The right leg of a small rolling toy robot is a fixed cover over its wheels, and 200,000 are made a year. Measured outward from the robot's midplane, backward (y) from its middle and up (z) from the floor, it mounts on a 3.6 mm hip post that ends 17.3 mm out at y -1, z 13.5 and takes a 1.7 mm screw, and on a 2.2 mm peg at y -2.7, z 4.4 that reaches 11 mm out from a gearbox wall at 8.1 mm. It must clear a 14 mm wheel centred at y 9.5, z 7 and a 7 mm wheel at y -13, z 3.5, both reaching 11.5 mm out; it must stay on under 70 N pulled anywhere, and catch the robot when it tips back over the rear wheel, well before 19 degrees.

The leg is one open shell of ABS: a bulging guard with a 1.3 mm wall over the hip, and a foot with 1.2 mm walls, open below for the wheels. It goes on from the side, the way it leaves the mould.

One recessed screw holds it through the middle of the guard. A socket in the foot slips over the peg and ends 0.1 mm off the gearbox. When the guard's top rim, at z 23.6, is pulled, the socket's lower edge at z 2.25 props the leg, and the screw sees 70 x 21.35/11.25 = 133 N. It reaches 3.8 mm into the post. An estimated 290 N of hold is still to be tested, and so are pulls at toe and heel, to one side of the screw.

The heel reaches y 18.2, 8.7 mm behind the wheel's contact, and ends 0.9 mm above the floor. It lands at between 6 and 7 degrees. The sole, the lower edge of the foot's outer wall, lies 1.3 mm up, so only the wheels touch in normal running.

The part in build123d (millimetres):

```python
"""Right leg."""

from functools import cache
from math import acos, radians, sin, tan
from build123d import *

WALL = 1.2
SHUT_OFF = 3  # where the mould's halves close on each other
FINE_DRAFT = 0.5  # ribs, bosses and bores
PLAY = 0.1  # between the peg's socket and the gearbox
SCREW_CLEAR = 1.9
BOSS, WELL, WELL_TUBE = 3.6, 3.8, 5.8
SPIGOT = 0.8  # each boss enters the tube that faces it
TYRE_D = 14
IDLER_D = 7
AXLE = 9.5, TYRE_D / 2
IDLER = -13, IDLER_D / 2
CASE_HALF = 8.1
LEG_SCREW, LEG_POST_X = (-1, 13.5), 17.3  # the screw holds the leg by its middle
LEG_PEG = (-2.7, 4.4)
LEG_PEG_D = 2.2
LEG_X, LEG_WALL = 2.35, 1.3
GUARD_X, GUARD_R, GUARD_Z, GUARD_TUCK_R = 2.2, 18.9, 13.5, 13
RIM_PEAK, RIM_SLOPE, RIM_ROUND, RIM_DRAFT = 25.4, 23, 12, 3
GROOVE_DROP, GROOVE_W, GROOVE_DEEP, GROOVE_X = 1.7, 0.7, 0.3, 3.6
FOOT_X, TOE_Y, TOE_Z, INSTEP_Z, SOLE_Z, HEEL_R = 16.9, -21, 3.4, 8.7, 0.6, 8.7
HEEL_Z = 0.9  # the heels catch a backward tilt between 6 and 7 degrees, well short of the balance at 19
TOE_LINES, TOE_LINE_D = (7.3, 4.6), 0.6
SIDE = Plane.YZ
FAR = 25


def outline(*corners):
    """A face through corners (u, v), or (u, v, radius) where they are rounded."""
    spots, turns = [Vector(c[0], c[1]) for c in corners], []
    for k, corner in enumerate(corners):
        at, back, on = spots[k], spots[k - 1], spots[(k + 1) % len(spots)]
        back, on = (back - at).normalized(), (on - at).normalized()
        if len(corner) > 2:
            half = acos(back.dot(on)) / 2
            reach, crown = corner[2] / tan(half), corner[2] / sin(half) - corner[2]
            turns.append((at + back * reach, at + (back + on).normalized() * crown, at + on * reach))
        else:
            turns.append((at,))
    with BuildSketch(Plane.XY) as sketch:
        with BuildLine():
            for turn, after in zip(turns, turns[1:] + turns[:1]):
                if len(turn) > 1:
                    ThreePointArc(*turn)
                Line(turn[-1], after[0])
        make_face()
    return sketch.sketch


def drawn(shape, plane, start, end, draft=0):
    """A sketch drawn from start to end along the plane's normal, narrowing by the draft."""
    with BuildPart(Plane.XY) as prism:
        extrude(shape, abs(end - start), dir=(0, 0, 1), taper=draft)
        if prism.part.center().Z * (end - start) < 0:
            mirror(about=Plane.XY, mode=Mode.REPLACE)
    return plane.offset(start).location * prism.part


def turned(*corners, plane=Plane.XY, at=(0, 0)):
    """A profile of (radius, height) revolved about the plane's normal."""
    with BuildPart(Plane.XY) as solid:
        revolve((Plane.XZ * outline(*corners)).faces(), Axis.Z)
    return plane.location * Pos(*at) * solid.part


def rod(d, at, plane, start, end, draft=FINE_DRAFT):
    """A boss or core pin of diameter d at start, which widens toward end."""
    return turned((0, start), (d / 2, start), (d / 2 + abs(end - start) * tan(radians(draft)), end), (0, end), plane=plane, at=at)


def screw_well(at, plane, joint, mouth, floor=WALL, spigot=SPIGOT):
    """What is cut from the facing piece: the boss's socket, the screw's hole and the well for its head."""
    way, lean = (1 if mouth > joint else -1), tan(radians(FINE_DRAFT))
    socket, seat = joint - way * (spigot + 0.1), joint + way * floor
    return turned((0, socket), (BOSS / 2 + 0.1 + spigot * lean, socket), (BOSS / 2 + 0.08, joint), (SCREW_CLEAR / 2, joint), (SCREW_CLEAR / 2, seat), (WELL / 2, seat),
                  (WELL / 2 + abs(mouth - seat) * lean, mouth), (0, mouth), plane=plane, at=at)


def guard(grow=0):
    """The bulging guard of the left leg, or a surface that far outside it."""
    with BuildPart(Plane.XY) as bulge:
        with BuildSketch(Plane.YZ.offset(GUARD_X)):
            with BuildLine():
                upper = CenterArc((0, GUARD_Z), GUARD_R + grow, 0, 50)
                lower = CenterArc((GUARD_R - GUARD_TUCK_R, GUARD_Z), GUARD_TUCK_R + grow, -62, 62)
                Polyline(upper @ 1, (0, (upper @ 1).Y), (0, (lower @ 0).Y), lower @ 0)
            make_face()
        revolve(axis=Axis((GUARD_X, 0, 0), (0, 0, -1)), revolution_arc=180)
    return bulge.part


def under_rim(drop=0, draft=RIM_DRAFT):
    """All that lies under the guard's rim, which arches from the front over the hip to the back."""
    low = RIM_PEAK - drop - FAR * tan(radians(RIM_SLOPE))
    return drawn(outline((-FAR, -5), (FAR, -5), (FAR, low), (0, RIM_PEAK - drop, RIM_ROUND - drop), (-FAR, low)), SIDE, LEG_X, FAR, draft)


def foot(grow=0):
    """The foot with its rolled toe and the heel that arches over the wheel; its room is open below."""
    toe, top, heel, arch = TOE_Y - grow, INSTEP_Z + grow, AXLE[0] + HEEL_R + grow, AXLE[1] + HEEL_R + grow
    upper = (heel, arch, HEEL_R + grow), (-1, arch, 3), (-9, top), (toe, top, 1.9 + grow)
    lower = ((toe, TOE_Z, 0.6), (IDLER[0] - 1, SOLE_Z, 4), (AXLE[0], SOLE_Z), (heel, HEEL_Z, 0.6)) if not grow else ((toe, -3), (heel, -3))
    with BuildPart(Plane.XY) as shoe:
        add(drawn(outline(*upper, *lower), SIDE, LEG_X, FOOT_X + grow, FINE_DRAFT))
        if not grow:
            add(drawn(outline((FAR, FAR), (-FAR, FAR), (-FAR, TOE_Z + 1.6), *lower[1:3], (FAR, 2 * HEEL_Z - SOLE_Z)), SIDE, LEG_X, FAR, SHUT_OFF), mode=Mode.INTERSECT)
            fillet(shoe.faces().sort_by(Axis.X)[-1].edges(), 0.4)
    return shoe.part


@cache
def make_left_leg():
    with BuildPart(Plane.XY) as groove:
        add(under_rim(GROOVE_DROP, 0))
        add(under_rim(GROOVE_DROP + GROOVE_W, FINE_DRAFT), mode=Mode.SUBTRACT)
        split(bisect_by=SIDE.offset(GROOVE_X))
        add(guard(-GROOVE_DEEP), mode=Mode.SUBTRACT)
    with BuildPart(Plane.XY) as inside:
        add(rod(LEG_PEG_D + 2.1, LEG_PEG, SIDE, CASE_HALF + PLAY, FAR))
        add(rod(WELL_TUBE, LEG_SCREW, SIDE, LEG_POST_X - SPIGOT, FAR))
        add(guard(-LEG_WALL / 2), mode=Mode.INTERSECT)
        add(rod(LEG_PEG_D + 2.1, LEG_PEG, SIDE, CASE_HALF + PLAY, FOOT_X - WALL / 2))
    with BuildPart(Plane.XY) as leg:
        add(guard())
        add(under_rim(), mode=Mode.INTERSECT)
        add(groove.part, mode=Mode.SUBTRACT)
        add(foot())
        for z in TOE_LINES:
            add(rod(TOE_LINE_D, (TOE_Y - 0.05, z), SIDE, LEG_X + 0.5, FOOT_X + 1), mode=Mode.SUBTRACT)
        add(guard(-LEG_WALL), mode=Mode.SUBTRACT)
        add(foot(-WALL), mode=Mode.SUBTRACT)
        add(inside.part)
        add(screw_well(LEG_SCREW, SIDE, LEG_POST_X, FAR), mode=Mode.SUBTRACT)
        add(rod(LEG_PEG_D + 0.1, LEG_PEG, SIDE, FOOT_X - WALL, CASE_HALF), mode=Mode.SUBTRACT)
    return leg.part


piece = make_left_leg()

with BuildPart(Plane.XY) as other:
    mirror(piece, about=SIDE)

result = other.part
```
